A camera pod on a tunnel robot is a square aluminium tube, and this part closes its rear end against hosed water yet comes off for service. The tube is 100 mm square outside with 6 mm corner radii; its last 9.5 mm are milled to 94.8 mm inside, and M3 countersunk holes pass through its upper and lower walls, 5 mm from the end and 22 mm either side of the middle. A foam frame 2 mm thick lies on the tube's end and seals at 1.4 mm. The pod tilts, so weight matters; apart from the hose's jet there is no load. 80 are needed a year.

The screws come through the tube's walls, so the lid needs a spigot with threads in its edges. That suits milling from 6061 plate, from both sides, with the edge holes tapped in a jig; powder coating finishes it, with spigot and threads masked, since up to 0.1 mm of coat on both lid and tube would use up the spigot's play.

The spigot is 94.5 mm square, with 0.15 mm of play a side, and enters the tube by 9 mm. It has a 0.5 mm lead-in. The threads lie 5 mm in from the tube's end, which leaves a 1.4 mm gap under the cap and holds the foam squeezed by 30 %. The foam does not guard the screws, though: their holes in the tube lie behind it, and water that got under a countersunk head would run through the 0.15 mm slit round the spigot into the pod. So all four heads are bedded in silicone sealant each time the lid is fitted, of the neutral-cure kind, which doesn't attack aluminium. At each service the old sealant is cleaned out of the countersinks, and the new is left to cure for a day before the pod is hosed.

Solid, the lid would be heavy. A pocket of 84 × 72 mm, 11 mm deep, takes out about 180 g and leaves a 5 mm floor. It is narrower toward the screwed edges, where 11 mm of metal holds the 7 mm threads and their drilled ends, so the holes stay closed.

The outer edge is rounded to 5 mm.

The part in build123d (millimetres):

```python
"""Pod back."""

import math
from functools import cache
from build123d import *

def ring(circle, count, start=0):
    """Places spaced evenly on a bolt circle."""
    turns = [math.radians(start + 360 * k / count) for k in range(count)]
    return [(circle / 2 * math.cos(t), circle / 2 * math.sin(t)) for t in turns]


PITCH = {3: 0.5, 4: 0.7, 5: 0.8, 6: 1, 8: 1.25, 10: 1.5, 12: 1.75}  # ISO metric coarse
TAP_DRILL = {3: 2.5, 4: 3.3, 5: 4.2, 6: 5, 8: 6.8, 10: 8.5, 12: 10.2}
RUN_OUT = 4  # pitches of drilled hole under a blind thread
LEAD_IN = 0.5  # chamfer on seats, spigots and shaft ends
LID_SPIGOT = 9
LID_PLAY = 0.15
LID_SCREW_IN = 5  # behind the foam, so the screws' heads are bedded in silicone sealant
LID_TAP = 7
END_WALL = 2.6
LID_GAP = 1.4
POD = (100, 100, 6)
REAR_CAP = 7
REAR_R = 5
POD_SCREW_X = 22
TOP = (Align.CENTER, Align.CENTER, Align.MAX)
Y = Vector(0, 1, 0)
Z = Vector(0, 0, 1)


def face(origin, normal, across=None):
    """A plane to work on, or to stand a part on."""
    return Plane(origin, x_dir=across, z_dir=normal)


def level(z):
    """A face that looks up."""
    return Plane.XY.offset(z)


def holes(plane, points, d, depth):
    with Locations(plane), Locations(*points):
        Cylinder(d / 2, depth, align=TOP, mode=Mode.SUBTRACT)


def tapped(plane, points, m, depth):
    """Blind threads, with the drilled hole under them."""
    holes(plane, points, m, depth)
    holes(plane, points, TAP_DRILL[m], depth + RUN_OUT * PITCH[m])


def rounded_box(size, inset=0):
    """A sketch (width, length, corner radius), drawn in by inset all round."""
    with BuildSketch() as sketch:
        RectangleRounded(size[0] - 2 * inset, size[1] - 2 * inset, size[2] - inset)
    return sketch.sketch


def lid_edges(size, cap, axis, along):
    """Where the screws through a tube's walls enter the spigot of its lid."""
    half = size[axis.Y > 0] / 2 - END_WALL - LID_PLAY
    return [(face(axis * (s * half) + Z * (cap + LID_SCREW_IN), axis * s, Z.cross(axis)), ring(2 * along, 2)) for s in (1, -1)]


def lid(size, cap, axis, along):
    """A cap on z = 0 and a spigot above it that enters a tube; the tube ends at z = cap."""
    with BuildPart() as plug:
        extrude(rounded_box(size), cap - LID_GAP)
        extrude(rounded_box(size, END_WALL + LID_PLAY), cap + LID_SPIGOT)
        chamfer(plug.edges().group_by(Axis.Z)[-1], LEAD_IN)
        for edge, points in lid_edges(size, cap, axis, along):
            tapped(edge, points, 3, LID_TAP)
    return plug.part


REAR_POCKET = (POD[0] - 16, POD[1] - 28, 8)


@cache
def make_pod_back():
    with BuildPart() as back:
        add(lid(POD, REAR_CAP, Y, POD_SCREW_X))
        fillet(back.edges().group_by(Axis.Z)[0], REAR_R)
        with BuildSketch(level(REAR_CAP - 2)):
            RectangleRounded(*REAR_POCKET)
        extrude(amount=LID_SPIGOT + 2, mode=Mode.SUBTRACT)
    return back.part


result = make_pod_back()
```
